Two small servo motors sit in a cast box on a moving robot forearm. Their plugs are reached from the open side, which needs a closure that a technician can remove.

The box's milled rim measures about 144 × 94 mm outside, with corners of 13 mm radius; its centre is the datum. Inside the rim the opening is about 134 × 84 mm, less a boss in each corner. The bosses have M4 threads, 9 mm deep, at x = ±62 and y = ±37 mm. The plugs end at least 25 mm below the rim.

The forearm swings fast and rolls right over, so weight matters and nothing may catch on a sleeve. Dust must stay out; liquid gasket may be used on the rim. The colour is that of the arm. Build rate: 400 robots a year, one each.

With 25 mm free below the rim, the closure can be flat. It follows the rim at 144 × 94 mm with 13 mm corners, so no edge stands out to catch a sleeve.

On a fast forearm, 2 mm of 5052 aluminium is the better sheet: 144 × 94 × 2 mm weighs about 72 g, where steel would weigh about 210 g. It carries no load, and the liquid gasket fills what little unevenness the rim has between its screws.

Four 4.5 mm holes at ±62 and ±37 mm match the bosses, with room for the scatter of the threads. The sheet is laser cut without a tool, tumbled to take off the edges, and painted.

The model, in build123d:

```python
"""Motor box lid. The rim's centre, the brief's datum, lies at x = -212, y = -63; the lid's underside is on z = 0."""

import math
from build123d import *

CLEAR = {3: 3.4, 4: 4.5, 5: 5.5, 6: 6.6, 8: 9, 10: 11, 16: 18}


def polar(radius, angle):
    return radius * math.cos(math.radians(angle)), radius * math.sin(math.radians(angle))


def oblong(width, height, radius, centre=(0, 0)):
    """The corner circles of a rounded rectangle."""
    return [(centre[0] + i * (width / 2 - radius), centre[1] + k * (height / 2 - radius), radius) for i, k in ((1, 1), (-1, 1), (-1, -1), (1, -1))]


def hull(corners):
    """The face inside a band stretched round circles (x, y, r), given anticlockwise."""
    normals = [math.degrees(math.atan2(b[1] - a[1], b[0] - a[0]) - math.acos((a[2] - b[2]) / math.dist(a[:2], b[:2]))) for a, b in zip(corners, corners[1:] + corners[:1])]
    rim = lambda corner, angle: Vector(*corner[:2]) + Vector(*polar(corner[2], angle))
    edges = []
    for k, corner in enumerate(corners):
        enter, leave = normals[k - 1], normals[k]
        edges.append(Edge.make_three_point_arc(rim(corner, enter), rim(corner, enter + (leave - enter) % 360 / 2), rim(corner, leave)))
        edges.append(Edge.make_line(rim(corner, leave), rim(corners[(k + 1) % len(corners)], leave)))
    return Face(Wire(edges))


LID_T = 2
MOTOR_BOX = oblong(150, 100, 16, (-212, -63))
BOX_RIGHT = 67
BOX_LID_SCREWS = [(BOX_RIGHT, -212 + i * 62, -63 + k * 37) for i, k in ((1, 1), (-1, 1), (-1, -1), (1, -1))]


def inset(corners, by):
    return [(x, y, r - by) for x, y, r in corners]


def lid_flat(outline, holes):
    with BuildSketch(mode=Mode.PRIVATE) as flat:
        add(outline)
        with Locations(*holes):
            Circle(CLEAR[4] / 2, mode=Mode.SUBTRACT)
    return flat.face()


def motor_box_lid_flat():
    return lid_flat(hull(inset(MOTOR_BOX, 3)), [(y, z) for _, y, z in BOX_LID_SCREWS])


with BuildPart() as lid:
    extrude(motor_box_lid_flat(), LID_T, dir=(0, 0, 1))

result = lid.part
```
